The yoke links a piston rod to two jaws, pulling with 3,230 N at 10 bar; 500 a year. All positions are from the axis of its drive pin, a 1/4 in hardened dowel 22.2 mm long. Two rollers, 9.5 mm in diameter and 7.9 long, sit end to end on the pin. Jaw forks reach them from left and right, sweeping from 8.7 mm ahead of the pin to 12.2 behind, and 6.4 either side of the middle plane.

The yoke slides 10.9 mm in a slot 25.4 mm high. Each slot wall has a channel 23.2 mm wide and 4.1 deep, which must take 870 N sideways if a jaw jams. The channels' rear ends lie 9 mm behind the pin when retracted and 19.9 when forward. Behind them is a 41.3 mm round recess, with a bushing 23.9 mm behind the retracted pin. The rod has a 12.6 mm shoulder and a 5/16-24 stud, 10.4 long.

Side load and pull are kept apart. The nose is 25.1 mm high and fits the slot, while the tail grows to 33 mm and runs in both channels. At 23 mm wide it has 0.1 mm of play a side. The tail starts 7 mm behind the pin, so about 12 mm of it is engaged when the yoke is forward and the forks push hardest sideways. It ends at 23.5 mm, 0.4 mm short of the bushing.

A window right through the width lets both forks in. It is 16 mm high for 15.8 mm of rollers, and reaches 9.9 mm ahead and 12.9 mm behind the pin to clear their sweep. The cheeks left are 4.55 mm thick and hold the pin by a press fit; at 1,616 N each, the pin bears on them with about 95 MPa.

That pressure suits pre-hardened 42CrMo4, milled and then reamed through both cheeks in line. Behind the window, 10.6 mm of metal takes the whole stud.

CAD program (build123d, mm):

```python
"""Yoke."""

from collections import namedtuple
from build123d import *

IN = 25.4
EDGE = 0.3  # break on outside edges
LEAD = 0.4  # lead-in at pin holes and pilots
Thread = namedtuple("Thread", "name d pitch drill")
UNF_5_16 = Thread("5/16-24 UNF", 5 / 16 * IN, IN / 24, 6.9)
DRIVE_PIN_D = IN / 4
PRESS = 0.03
SLOT = IN
YOKE_W, YOKE_T, YOKE_NOSE = 23, SLOT - 0.3, 12.3
YOKE_TAIL = 23.5
SHOE_Y, SHOE_T, SHOE_R = 7, 33, 3.2  # the thicker tail, whose flanks run in the housing's channels
WINDOW_FRONT, WINDOW_REAR, WINDOW_H, WINDOW_R = 9.9, 12.9, 16, 3.2


def facing_rear(y):
    return Plane((0, y, 0), x_dir=(1, 0, 0), z_dir=(0, 1, 0))


def pin_hole(d, depth):
    """A fitting hole with its lead-in, at the current locations."""
    CounterSinkHole(d / 2, d / 2 + LEAD, depth, 90)


def corners(sketch, *points):
    """The sketch's vertices at these points."""
    return [sketch.vertices().sort_by_distance((*point, 0))[0] for point in points]


def yoke_outline():
    """Nose and shoe, seen from the side."""
    with BuildSketch() as outline:
        with Locations((SHOE_Y, 0)):
            Rectangle(YOKE_NOSE + SHOE_Y, YOKE_T, align=(Align.MAX, Align.CENTER))
            Rectangle(YOKE_TAIL - SHOE_Y, SHOE_T, align=(Align.MIN, Align.CENTER))
        nose, step, tail = (group.sort_by(Axis.Y) for group in outline.vertices().group_by(Axis.X))
        chamfer([*nose, step[0], step[-1], *tail], EDGE)
        fillet(corners(outline, (SHOE_Y, YOKE_T / 2), (SHOE_Y, -YOKE_T / 2)), SHOE_R)
    return Plane.YZ * outline.sketch


outline = yoke_outline()
with BuildPart() as yoke:
    extrude(outline, amount=YOKE_W / 2, both=True)
    with BuildSketch(Plane.YZ):  # window for the two forks
        with Locations(((WINDOW_REAR - WINDOW_FRONT) / 2, 0)):
            RectangleRounded(WINDOW_FRONT + WINDOW_REAR, WINDOW_H, WINDOW_R)
    extrude(amount=YOKE_W, both=True, mode=Mode.SUBTRACT)
    sides = yoke.edges().group_by(Axis.X)
    chamfer(sides[0] + sides[-1], EDGE)
    with Locations(Plane.XY.offset(YOKE_T / 2)):
        pin_hole(DRIVE_PIN_D - PRESS, YOKE_T)
    with Locations(facing_rear(YOKE_TAIL)):
        Hole(UNF_5_16.d / 2, YOKE_TAIL)

result = yoke.part
```
